A sprinkler arm swings about an upright axis. To reverse the head, something has to step into the arm's path and take its blows; that is this part.

It turns on a 6 mm acetal post, 35 mm from the arm's axis, and lies on a plate. Heights are from that plate. Pegs let it swing 8 degrees each way about a line square to the one between post and axis; they are 3 mm high, stand 14 mm along it, and touch the swung part 3 mm from its centre line. The arm's striker is a curved skirt, 41.2 to 43 mm from the arm's axis, with its lower edge at 19 mm. Swung in, the part must block it; swung out, it must clear it.

A 0.6 mm wire spring pushes on it 20 mm from the post, reaching down to 3.7 mm. A lever turns on the same post from 3.1 mm up. Up to 30 blows a second, in water. One per toy, 100,000 toys.

Repeated blows in water, and a bearing without grease, point to acetal. The shape is a flat 3 mm arm with an upright hook, moulded in a two-part tool.

The arm is 6 mm wide to fit between the pegs, and the plate's 3 mm leaves the lever its room. The hook stands 28 mm from the post. Swung in, its centre is 41.7 mm from the arm's axis, right in the skirt's path. Swung out it is at 47.8, and the 6.6 mm hook clears the skirt by about 1.5 mm. It is 24 mm high, which gives 5 mm of overlap with the striker.

The blow's line passes the post on the side that presses the pawl against its inner peg. So the light spring only has to flip it, not hold it. The hook is cored from below to keep its wall even. A small boss raises the spring's 1 mm eye to 6 mm, so that the wire's end sits well down in it.

The part in CadQuery (millimetres):

```python
"""Pawl. Swung inward, its hook stands in the striker's way, and the arm's blows turn the head back."""

import cadquery as cq

CORE_DRAFT = 0.6
PLAY = 0.1  # a side, between mouldings that slip together
BOSS_D = 6
TRIP_T = 3
PAWL_EYE = 20
EYE_D = 1
PAWL_HOOK = 28
HOOK_D = 6
HOOK_H = 24
PAWL_HALF = 3


pawl = (
    cq.Workplane("XY")
    .circle(5.5)
    .extrude(TRIP_T)
    .union(cq.Workplane("XY").center(0, PAWL_HOOK / 2).rect(2 * PAWL_HALF, PAWL_HOOK).extrude(TRIP_T))
    .union(cq.Workplane("XY").center(0, PAWL_HOOK).circle((HOOK_D + 2) / 2).extrude(TRIP_T))
    .cut(cq.Workplane("XY").circle(BOSS_D / 2 + PLAY).extrude(TRIP_T))
)

eye_post = cq.Workplane("XY", origin=(0, PAWL_EYE, TRIP_T)).circle(2).extrude(TRIP_T)
hook = (
    cq.Workplane("XY", origin=(0, PAWL_HOOK, TRIP_T))
    .circle((HOOK_D + 0.6) / 2)
    .extrude(HOOK_H - TRIP_T, taper=CORE_DRAFT)
    .faces(">Z")
    .edges()
    .fillet(0.8)
)
hook_core = cq.Workplane("XY", origin=(0, PAWL_HOOK, 0)).circle(3.2 / 2).extrude(HOOK_H - 2, taper=CORE_DRAFT)
eye = cq.Workplane("XY", origin=(0, PAWL_EYE, 1.5)).circle(EYE_D / 2).extrude(2 * TRIP_T - 1.5)

result = pawl.union(eye_post).union(hook).cut(hook_core).cut(eye)
```
